- A worm gearmotor in a tracked tug stands on a bent steel bracket. This part gives the bracket's screws something to hold in, on a hull floor only 6 mm thick.
- Bracket foot: 8 mm thick, held by four M10 x 20 screws with 2 mm washers. The screws stand at the corners of an 88 x 22 mm rectangle, 88 along the hull. The rectangle's centre is the datum.
- The foot is slotted, and slides 12 mm along the hull to tension a chain.
- The hull's side wall stands 23.5 mm outboard of the datum.
- Under each screw the floor has an 11 mm hole, into which the tap or a slightly long screw can run out.
- Screws are tightened to 45 N m; chain pull and jolts add up to 2 kN on each.
- The bracket is made to suit the height chosen here.
- Yearly need: 80. The position on the floor must repeat without measuring.

A thread in the floor alone would be 6 mm long, too short for an M10 tightened to 45 N m. The pad is therefore 10 mm S355 plate. A 20 mm screw passes 2 mm of washer and 8 mm of foot, and its last 10 mm fill the pad's thread.

The outline is laser-cut at 112 x 44 mm. That leaves 12 mm from the screw centres to the ends and 11 mm to the sides, and 1.5 mm to the side wall. The four holes are drilled and tapped through.

Two 12 mm holes, 44 mm apart on the centre line, place the pad. Pins through them and matching holes in the floor hold it for tacking. A 4 mm fillet weld along both ends and the inboard side then carries the screws' pull. The outboard side has no room for a weld, so only the ends are counted, as the pull is centred between them: 8 kN on their 64 mm of straight weld with a 2.8 mm throat is 45 MPa, which is low for S355.

The holes are then filled with weld over a copper backing bar and ground flush, as the foot slides across them. They can't be counted on to hold the middle of the pad down: a plug weld through 10 mm plate needs an 18 mm hole, and these have no floor beneath them.

CAD program (OpenSCAD, mm):

```openscad
// Motor pad.

$fn = 96;

SIDES = [-1, 1];
PLUG_WELD_D = 12;
PAD_T = 10;
BRACKET_SCREWS = [88, 22];
MOTOR_PAD_L = 112;
MOTOR_PAD_W = 44;
eps = 0.01;

module corners(spacing) {
    for (i = SIDES, j = SIDES)
        translate([i * spacing[0] / 2, j * spacing[1] / 2])
            children();
}

module hole(d) {
    translate([0, 0, -eps])
        cylinder(d = d, h = PAD_T + 2 * eps);
}

difference() {
    linear_extrude(PAD_T)
        offset(r = 6)
            square([MOTOR_PAD_L - 2 * 6, MOTOR_PAD_W - 2 * 6], center = true);
    corners(BRACKET_SCREWS)
        hole(10);
    // two pins locate it on the floor for tacking, then the holes are filled with weld and ground flush
    for (i = SIDES)
        translate([i * BRACKET_SCREWS[0] / 4, 0])
            hole(PLUG_WELD_D);
}
```
